In a robot's forearm, a reducer on the roll axis must turn a bearing ahead of it while a torch cable comes in between them from one side. This part carries the torque past the cable.

Datum: the rear face of the bearing's inner ring, on the roll axis.
- Bearing: bore 55 mm; eight M5 screws on a 65 mm circle come through it and stand out 10 mm behind.
- Flexible drive plate, 92 mm across, its front face 101.5 mm behind the datum: six M5 screws on an 80 mm circle. Inside 68 mm it must flex freely.
- Cables pass the bearing through a 50 mm bore.
- A fixed cable guide, 31 mm high and centred on the axis, slants in from the left. It begins 36 mm behind the datum, and reaches 81 mm behind it within 53 mm of the axis and 98 mm behind it further out.
- Roll ±150°, at least 2 mm clear of the guide; housing radius 70 mm.
- Peak torque 53 N m. 1,500 a year.

The guide blocks one side, so two rings can be joined only on the other. I use a single bar, on the right at zero roll. Ductile iron gives it more than twice aluminium's stiffness, and the open shape casts in sand without a core. Both ends are then milled.

The bar lies 53 to 65 mm out from the axis, and its outer corners clear the housing by over 3 mm. It is a wedge, 18 mm wide inside and 30 outside, because the guide leaves more angle further out. At 150° its nearest corner stands 18.7 mm from the axis plane, 3 mm clear of the guide's 15.5.

If the bar takes the whole 53 N m in torsion, a section of about 12 by 24 mm sees under 70 MPa.

The rear ring is 92 mm across with a 68 mm opening, in which the plate can flex. The front ring has a 3 mm spigot for the bearing and a 50 mm bore, whose rear edge is chamfered where the cable bends in.

The part in build123d (millimetres):

```python
"""Roll crank. y runs forward along the roll axis, with the brief's datum at y = 120; x points right at zero roll."""

import functools
import math
from types import SimpleNamespace
from build123d import *

DRAFT = 1.5
STOCK = 3
LEAD = 0.5
SLIP = 0.03
PITCH = {3: 0.5, 4: 0.7, 5: 0.8, 6: 1, 8: 1.25, 10: 1.5, 12: 1.75}
DRILL_POINT = 140
WAVE20 = SimpleNamespace(flange=93, thick=12, spigot=72, nose=36, output=56, length=40, pcd=82, m=5, out_pcd=32, out_m=6)
L_STOP = SimpleNamespace(at=(148, 116, 228), lean=26, root=20, side=172, low=196, top=264)  # of another part; the crank doesn't use it
R_PLATE_Y = -28
R_PLATE_T = 14
ROLLER = SimpleNamespace(bore=55, d=120, width=15, split=84, inner_pcd=65, outer_pcd=105, y=120)
CRANK_BAR = SimpleNamespace(inner=53, outer=65, narrow=18, wide=30)
FLEX = SimpleNamespace(d=92, thick=0.5, pcd=80, free=68, ring=46, ring_t=3, bore=16)
ROLL_BORE = 50
WAYS = {"+X": (1, 0, 0), "-X": (-1, 0, 0), "+Y": (0, 1, 0), "-Y": (0, -1, 0), "+Z": (0, 0, 1), "-Z": (0, 0, -1)}
ACROSS = {"+X": "+Y", "-X": "+Y", "+Y": "+X", "-Y": "+X", "+Z": "+X", "-Z": "+X"}
ORIGIN = (0, 0, 0)
FEATURES = []  # what the machines cut on the piece that was built last


def side(way, at=ORIGIN):
    """The plane through a point that looks along one of the ways."""
    return Plane(tuple(at), x_dir=WAYS[ACROSS[way]] if way in ACROSS else None, z_dir=WAYS[way])


def polar(r, degrees):
    return r * math.cos(math.radians(degrees)), r * math.sin(math.radians(degrees))


def circle_of(way, at, pcd, count, start=0):
    return [tuple(side(way, at).from_local_coords(polar(pcd / 2, start + 360 * k / count))) for k in range(count)]


def frame(u0, u1, v0, v1, r):
    return [(u0, v0, r), (u1, v0, r), (u1, v1, r), (u0, v1, r)]


def outline(corners):
    """A face in XY from corners (u, v) or (u, v, radius)."""
    points, edges, ends = [Vector(*c[:2]) for c in corners], [], []
    for k, corner in enumerate(corners):
        p, r = points[k], corner[2] if len(corner) > 2 else 0
        a, b = (points[k - 1] - p).normalized(), (points[(k + 1) % len(points)] - p).normalized()
        half = math.radians(a.get_angle(b)) / 2
        ends.append((p + a * (r / math.tan(half)), p + (a + b).normalized() * (r / math.sin(half) - r), p + b * (r / math.tan(half))))
    for k, (start, middle, end) in enumerate(ends):
        if (start - ends[k - 1][2]).length > 1e-6:
            edges.append(Edge.make_line(ends[k - 1][2], start))
        if (end - start).length > 1e-6:
            edges.append(Edge.make_three_point_arc(start, middle, end))
    face = Face(Wire(edges))
    return face if face.normal_at().Z > 0 else -face


def drawn(shape, start, end, edge=0, draft=DRAFT, on=Plane.YZ):
    """An outline drawn from one level to another with draft, its far edge rounded."""
    with BuildPart(mode=Mode.PRIVATE) as prism:
        extrude(outline(shape) if isinstance(shape, list) else shape, abs(end - start), taper=draft)
        if edge:
            fillet(prism.faces().sort_by(Axis.Z)[-1].edges(), edge)
    solid = prism.solid() if end > start else prism.solid().mirror(Plane.XY)
    return solid.moved(on.offset(start).location)


def both_ways(shape, low, parting, high, edge=0, draft=DRAFT, on=Plane.YZ):
    return drawn(shape, parting, high, edge, draft, on).fuse(drawn(shape, parting, low, edge, draft, on))


def squared(solid, y0, y1):
    """Cuts a round on the y axis to length, with draft on its ends from z = 0."""
    return solid & both_ways(frame(-100, 100, y0, y1, 2), -70, 0, 70, on=Plane.XY)


def spun(corners, way="+Z", at=ORIGIN):
    """A section of corners (r, z) revolved about an axis."""
    return Solid.revolve(outline(corners).moved(Plane.XZ.location), 360, Axis.Z).moved(side(way, at).location)


def rod(way, at, d, length):
    return Solid.make_cylinder(d / 2, length, side(way, at))


def cut(solids, **feature):
    """Takes solids off the piece in hand, and lists the feature for the machines."""
    FEATURES.append(SimpleNamespace(**feature))
    add(solids, mode=Mode.SUBTRACT, clean=False)


def facing(name, way, at, w, h, rise=STOCK + 1):
    """An open face through a point: what stands above it within w by h is milled away."""
    cut(Solid.make_box(w, h, rise, side(way, side(way, at).from_local_coords((-w / 2, -h / 2)))), kind="facing", name=name, way=way, at=at, w=w, h=h, rise=rise)


def bore(name, way, at, d, depth, fit=False, lead=LEAD):
    """A flat-bottomed bore from a finished face, with a lead-in."""
    mouth = [(d / 2, -lead), (d / 2 + lead, 0)] if lead else [(d / 2, 0)]
    cut(spun([(0, 0), (0, -depth), (d / 2, -depth), *mouth], way, at), kind="round", name=name, way=way, points=[at], d=d, rise=0, depth=depth,
        lead=lead, fit=fit)


def back_chamfer(name, way, at, d, size):
    """Breaks the far edge of a through bore, from a point just beyond it."""
    cut(spun([(0, 0), (d / 2 + size, 0), (d / 2, size), (0, size)], way, at), kind="back_chamfer", name=name, way=way, at=at, d=d, size=size)


def spigot(name, way, at, d, rise):
    """A round that is milled from outside, down to a shoulder."""
    cut(spun([(d / 2, 0), (d / 2 + 18, 0), (d / 2 + 18, rise), (d / 2, rise)], way, at), kind="spigot", name=name, way=way, at=at, d=d, rise=rise)


def drill_tip(d):
    return d / 2 / math.tan(math.radians(DRILL_POINT / 2))


def tapped(name, way, points, m, depth, pitch=None):
    """Tapped holes, drilled three pitches deeper than their thread."""
    pitch = pitch or PITCH[m]
    core, deep = round((m - pitch) * 20 + 0.01) / 20, depth + 3 * pitch
    shape = [(0, 0), (0, -deep - drill_tip(core)), (core / 2, -deep), (core / 2, -depth), (m / 2, -depth), (m / 2, 0)]
    cut([spun(shape, way, p) for p in points], kind="hole", name=name, way=way, points=points, d=core, depth=deep, above=0, tap=m, pitch=pitch,
        thread=depth, ream=False)


WAYS["pad"] = tuple(Vector(0, 1, 0).rotate(Axis.Z, -DRAFT).rotate(Axis.X, L_STOP.lean))  # for that other part only
R_GEAR_Z = R_PLATE_T + 3
R_OUTPUT_Y = R_PLATE_Y - R_PLATE_T + R_GEAR_Z + WAVE20.length
FLEX_Y = R_OUTPUT_Y + FLEX.ring_t
CRANK_REAR, CRANK_RIM, CRANK_RING = FLEX_Y + FLEX.thick, 11, 103
FLEX_OUTER_HOLES = circle_of("+Z", ORIGIN, FLEX.pcd, 6, 30)
CRANK_SCREWS = [(x, CRANK_REAR, y) for x, y, _ in FLEX_OUTER_HOLES]
ROLLER_INNER_SCREWS = circle_of("+Y", (0, ROLLER.y, 0), ROLLER.inner_pcd, 8, 22.5)


@functools.cache
def crank_casting():
    """Two rings joined by one bar. At both ends of the roll the bar stays 3 clear of the cable guide, which comes in from the left."""
    b, rear, rim, front = CRANK_BAR, CRANK_REAR - 2.5, CRANK_REAR + CRANK_RIM, ROLLER.y + 5
    plan = [(36, rear + 0.5), (b.outer, rear + 0.5, 4), (b.outer, CRANK_RING - 1, 4), (42, CRANK_RING - 1), (38, ROLLER.y - 6), (28, ROLLER.y - 6), (28, CRANK_RING),
            (39, CRANK_RING - 15, 4), (b.inner, CRANK_RING - 17, 6), (b.inner, rim + 4, 6), (36, rim)]
    wedge = [(20, b.narrow / 2), (b.inner, b.narrow / 2), (b.outer, b.wide / 2), (b.outer + 2, b.wide / 2)]
    with BuildPart() as crank:
        add(both_ways(plan, -b.wide, 0, b.wide, 0, 1.2, Plane.XY))
        extrude(outline(wedge + [(x, -z) for x, z in wedge[::-1]]).moved(Plane.XZ.location), 130, both=True, mode=Mode.INTERSECT)
        add(squared(rod("+Y", ORIGIN, FLEX.d, 40), rear - 0.8, rim + 1))
        add(squared(rod("+Y", (0, CRANK_RING - 10, 0), 78, 40), CRANK_RING - 1, front + 0.8))
    return crank.part


with BuildPart() as crank:
    add(crank_casting())
    facing("rear face", "-Y", (10, CRANK_REAR, 0), 124, 100)
    bore("room of the flex plate", "-Y", (0, CRANK_REAR, 0), FLEX.free, CRANK_RIM + 2)
    tapped("flex plate screws", "-Y", CRANK_SCREWS, 5, CRANK_RIM + 2.6)
    facing("front face", "+Y", (0, ROLLER.y + 3, 0), 84, 84)
    spigot("spigot of the bearing", "+Y", (0, ROLLER.y, 0), ROLLER.bore - SLIP, 3)
    bore("way of the cables", "+Y", (0, ROLLER.y + 3, 0), ROLL_BORE, ROLLER.y + 5 - CRANK_RING)
    back_chamfer("way of the cables", "+Y", (0, CRANK_RING - 1.5, 0), ROLL_BORE, 2.5)
    tapped("flange screws", "+Y", ROLLER_INNER_SCREWS, 5, 11.5)

result = crank.part
```
